We're taking the play out of a robot's forearm gears by splitting the pinion. You have the thin, sprung part.

Zero is the reducer's output face. The main pinion (module 2, 36 teeth) has a hub 43.96 mm in diameter from 0 to 13 mm, where its toothed body starts. Your part turns on that hub. The large gear has 60 teeth, lies between 7 and 32 mm, and is 96 mm away.

Angles run anticlockwise from the middle of one of the pinion's teeth, as you look at the reducer's output face. Four springs lie in pockets in the pinion's body at 0, 90, 180 and 270°. Each lies along the tangent at radius 26 mm, 16.9 mm from zero, and pushes anticlockwise with 94 N; its pushing end is 2.4 mm past the radial line. The fitter winds your part by one tooth with a pin spanner, then locks it, teeth in line with the pinion's, with a 6 mm pin through the pinion at radius 27.5 mm, 225°, until the large gear is in mesh. It runs in grease. 200 a year.

The ring must mesh like the pinion beside it, so it has the same 36 teeth of module 2. They are 6.4 mm wide and start 0.5 mm before the large gear. They carry only the springs' torque: 4 × 94 × 0.026 = 9.8 N m, or 270 N at the teeth. The steel is 16MnCr5, turned from tube, hobbed and case hardened, because the flanks are always pressed together.

Behind the teeth a 64 mm hub lengthens the bore to 12.8 mm. That guides the ring on the pinion and leaves 0.1 mm at each end, so it turns freely. The bore is ground to 44 mm.

Four reamed 5 mm holes, 8.9 mm deep, take dowels for the springs to push on. A spring acts 4 mm above the ring's face, which bends a dowel with 94 × 4/12.3 = 31 N/mm². Two 6 mm holes go right through on a 55 mm circle. Both take the spanner, and one takes the locking pin.

The part in CadQuery (millimetres):

```python
"""J4 scissor ring, drawn where it stands in the arm: the reducer's output face, the brief's zero, is at z = 162."""

import math
import cadquery as cq


def polar(radius, angle):
    return radius * math.cos(math.radians(angle)), radius * math.sin(math.radians(angle))


LEAD = 0.5  # lead-in chamfer
BARREL_REAR = 120
MODULE, TEETH, BACKLASH = 2, 36, 0.05
J4_GEAR_BACKLASH = 0.05
J4_PINION_START = 175
J4_PINION_BACKLASH = 0.05
J4_SCISSOR_START, J4_SCISSOR_END = 168.5, J4_PINION_START - 0.1
SPRING_OUTER, SPRING_FITTED, SPRING_COUNT, SPRING_RADIUS = 7, 12, 4, 26
SCISSOR_PIN = (5, 16)
SCISSOR_HUB = 44
SPRING_ENDS = (-9.6, -9.6 + SPRING_FITTED)
SCISSOR_PIN_AT = (SPRING_RADIUS + 0.5, SPRING_ENDS[1] + SCISSOR_PIN[0] / 2)
SCISSOR_TWIST = math.degrees((J4_GEAR_BACKLASH + J4_PINION_BACKLASH) / (MODULE * TEETH / 2))  # of the ring against the pinion
PIN_ANGLE = math.degrees(math.atan2(SCISSOR_PIN_AT[1], SCISSOR_PIN_AT[0])) - SCISSOR_TWIST
SCISSOR_PINS = [polar(math.hypot(*SCISSOR_PIN_AT), PIN_ANGLE + 360 * k / SPRING_COUNT) for k in range(SPRING_COUNT)]
SERVICE_PIN, SERVICE_CIRCLE, SERVICE_ANGLE = 6, 55, 225
SERVICE_HOLES = [polar(SERVICE_CIRCLE / 2, SERVICE_ANGLE + 180 * k) for k in range(2)]  # both in the ring, the first in the pinion
J4_UNIT_OUTPUT = 42
J4_PINION_SEAT = BARREL_REAR + J4_UNIT_OUTPUT
SCISSOR_BLANK = [
    (SCISSOR_HUB / 2, J4_PINION_SEAT + 0.1),
    (64 / 2, J4_PINION_SEAT + 0.1),
    (64 / 2, J4_SCISSOR_START),
    (76 / 2, J4_SCISSOR_START),
    (76 / 2, J4_SCISSOR_END),
    (SCISSOR_HUB / 2, J4_SCISSOR_END),
]
SCISSOR_PIN_SEAT = J4_PINION_START + SPRING_OUTER - SCISSOR_PIN[1]


def gear_gaps():
    """The gaps between involute teeth, 20 deg; the first tooth stands on +x."""
    pitch, angle = MODULE * TEETH / 2, math.radians(20)
    base, root, tip = pitch * math.cos(angle), pitch - 1.25 * MODULE, pitch + MODULE
    step = 360 / TEETH

    def half(r):
        roll = math.acos(min(base / r, 1))
        return math.degrees((math.pi * MODULE / 2 - BACKLASH) / pitch / 2 + math.tan(angle) - angle - math.tan(roll) + roll)

    radii = [root, (2 * root + tip) / 3, tip + 0.02]
    one = [polar(r, half(r) - step / 2) for r in radii]
    other = [polar(r, step / 2 - half(r)) for r in radii]
    gap = (
        cq.Workplane("XY", origin=(0, 0, J4_SCISSOR_START - 0.01))
        .moveTo(*one[0])
        .threePointArc(one[1], one[2])
        .lineTo(tip + MODULE, 0)
        .lineTo(*other[2])
        .threePointArc(other[1], other[0])
        .close()
        .extrude(J4_SCISSOR_END - J4_SCISSOR_START + 0.02)
        .edges("|Z")
        .edges("<X")
        .fillet(0.35 * MODULE)
        .val()
    )
    return cq.Compound.makeCompound(
        [gap.rotate(cq.Vector(0, 0, 0), cq.Vector(0, 0, 1), step * (k + 0.5)) for k in range(TEETH)]
    )


def reamed(places, d, depth):
    """Reamed holes from the top face, each with its lead-in, pilot and drill point."""
    pilot = round(d - 0.2, 1)
    point = depth + 0.5 + pilot / 2 / math.tan(math.radians(140 / 2))
    tool = (
        cq.Workplane("XZ")
        .polyline([
            (0, 0),
            (d / 2 + 0.3, 0),
            (d / 2, -0.3),
            (d / 2, -depth),
            (pilot / 2, -depth),
            (pilot / 2, -depth - 0.5),
            (0, -point),
        ])
        .close()
        .revolve(360, (0, 0, 0), (0, 1, 0))
        .val()
    )
    return (
        cq.Workplane("XY", origin=(0, 0, J4_SCISSOR_END))
        .pushPoints(places)
        .eachpoint(lambda loc: tool.moved(loc), useLocalCoordinates=True)
    )


gear = (
    cq.Workplane("XZ")
    .polyline(SCISSOR_BLANK)
    .close()
    .revolve(360, (0, 0, 0), (0, 1, 0))
    .faces("<Z or >Z")
    .edges()
    .chamfer(LEAD)
)
gear = gear.cut(reamed(SCISSOR_PINS, SCISSOR_PIN[0], J4_SCISSOR_END - SCISSOR_PIN_SEAT))
gear = gear.cut(reamed(SERVICE_HOLES, SERVICE_PIN, J4_SCISSOR_END - J4_PINION_SEAT + 0.5))
gear = gear.cut(gear_gaps())

result = gear
```
